- Covers the roof of a cabinet cart, hides the ends of its posts and walls, and carries a notice at the front.
- Datum: middle of the sheet roof's upper face, z up.
- Cabinet below: 566 wide (x) and 546 deep (y), corners bevelled by 38 mm; posts end at z = −2, walls 1.5 lower.
- Door: in one side, with its top edge at z = −24; it must swing free.
- Roof: upright flanges in front and behind, up to about z = 28, with M4 threads at x = ±202, z = 15. Their outer faces stand at y = ±276 there and lean inward by 2°.
- Roof screws: heads 3.3 mm high near the corners.
- Notice: stuck to the front, 226 mm wide; it needs a flat band 50 mm high.
- Load: wiping and a resting hand.
- Yearly number: 100.

This is a shallow lid, 580 × 560 mm, with no load to speak of. Vacuum-formed ABS, 2.5 mm thick, gives it in one piece from a cheap mould and needs no paint.

The plan follows the cabinet's bevelled outline and overhangs it by 7 mm all round, so water drips clear of the walls. The skirt reaches down to z = −20. That hides the ends of posts and walls and still leaves 4 mm above the door.

The walls have 2° of draft, which the mould needs; they therefore lie flat on the leaning roof flanges. Edges are rounded by 6 mm. The height of 62 mm clears the flanges and leaves the front a flat band for the notice, 490 mm wide between the bevels.

Four 4.5 mm holes are drilled square to the sloping front and rear walls, so the screw heads sit flat.

CAD program (CadQuery, mm):

```python
"""Top cap. Its skirt's lower edge lies on z = 0, 20 below the brief's datum; the heights in CAP_Z and CAP_SCREW count from the floor."""

import math
import cadquery as cq

SIDES = (-1, 1)

CLEAR = {3: 3.4, 4: 4.5, 5: 5.5, 6: 6.6, 8: 9.0}
WALL = 2.5  # of all formed covers
COVER_R = 7
CAB_HALF = 283
CAB_DEEP = 273
BEVEL = 38
CAP_Z, CAP_OVER, CAP_DRAFT, CAP_SCREW = (1348, 1410), 7, 2, (202, 1383)


def octagon(half, deep, diagonal):
    """The cabinet's plan; on its bevels x + y is the diagonal."""
    right = [(diagonal - deep, -deep), (half, half - diagonal), (half, diagonal - half), (diagonal - deep, deep)]
    return right + [(-x, y) for x, y in right[::-1]]


DIAGONAL = CAB_HALF + CAB_DEEP - BEVEL


def cap_body(inset=0):
    r = COVER_R - 1 - inset
    grow = CAP_OVER - (COVER_R - 1) + r / math.cos(math.radians(CAP_DRAFT))
    return (
        cq.Workplane("XY")
        .polyline(octagon(CAB_HALF + grow, CAB_DEEP + grow, DIAGONAL + grow * math.sqrt(2)))
        .close()
        .extrude(CAP_Z[1] - CAP_Z[0] - inset, taper=CAP_DRAFT)
        .edges("not <Z")
        .fillet(r)
    )


def cap_y(z):
    """The outside of the cap's front and rear wall, from the cabinet's middle."""
    return CAB_DEEP + CAP_OVER - (z - CAP_Z[0]) * math.tan(math.radians(CAP_DRAFT))


cap = cap_body().cut(cap_body(WALL))

screw_x, screw_z = CAP_SCREW
for side in SIDES:
    inward = (0, -side * math.cos(math.radians(CAP_DRAFT)), -math.sin(math.radians(CAP_DRAFT)))
    for x in (-screw_x, screw_x):
        spot = (x, side * cap_y(screw_z), screw_z - CAP_Z[0])
        hole = cq.Workplane(cq.Plane(origin=spot, xDir=(1, 0, 0), normal=inward)).circle(CLEAR[4] / 2).extrude(WALL)
        cap = cap.cut(hole)

result = cap
```
